Job: hold up the free end of a small air distributor on a vacuum lifter, so that hoses can be plugged in and tugged without straining its pipe joint.

- The distributor is a bar 30 mm wide. Its flat top lies 31 mm below the upper edge of a steel tank and has an M6 threaded hole, 60 mm in front of the tank's flat front.
- The other end of the distributor hangs on rigid pipework, so this support must forgive small errors in position.
- A cabinet floor lies 37 mm above the distributor's top. The screw has to go in from above.
- Someone may hang 100 N on a hose.
- Wet, outdoor conditions.
- One per lifter, 150 a year.

The distributor's top is level and the tank's front is upright, so a flat tab welded by its edge to the tank reaches the screw without a bend. It is laser-cut from 4.76 mm mild steel, 30 mm wide like the bar beneath it, and coated with the tank.

It reaches 72 mm out, 12 mm past the screw. The hole is 8 mm for an M6 screw. That leaves 1 mm all round, so in the level plane the rigid pipework decides where the distributor sits and the tab doesn't force it.

In height the tab as drawn does force it. The section's second moment is 30 x 4.76³ / 12 = 270 mm4, so an error of 0.5 mm at the screw takes 3 x 210,000 x 270 x 0.5 / 60³ = 390 N to bend out, about four times the pull on a hose, and the pipe joint feels it. So the tab must be welded 1 mm higher, with its underside 30 mm below the tank's upper edge, and the gap filled with shim washers round the screw before it is tightened.

With 100 N at the screw, the weld sees 100 x 60 = 6 N m. The section has 30 x 4.76² / 6 = 113 mm3, which gives 53 MPa. The front corners are rounded to 6 mm, since hands work here.

The part in CadQuery (millimetres):

```python
"""Manifold tab, which holds the distributor. It is drawn from the tank's front at y = 0, with -y pointing away from the tank and its underside at z = 0; TANK_Y and PIPE_Y count from the lifter's middle."""

import cadquery as cq

BRACKET_PLATE = 4.76
TANK_DEPTH = 100
TANK_Y = -10
TANK_FRONT = TANK_Y - TANK_DEPTH / 2
PIPE_Y = -120
TAB_WIDTH = 30
TAB_REACH = 72

result = (
    cq.Workplane("XY")
    .box(TAB_WIDTH, TAB_REACH, BRACKET_PLATE, centered=(True, False, False))
    .translate((0, -TAB_REACH, 0))
    .edges("|Z and <Y")
    .fillet(6)
    .cut(
        cq.Workplane("XY")
        .center(0, PIPE_Y - TANK_FRONT)
        .circle(4)
        .extrude(BRACKET_PLATE)
    )
)
```
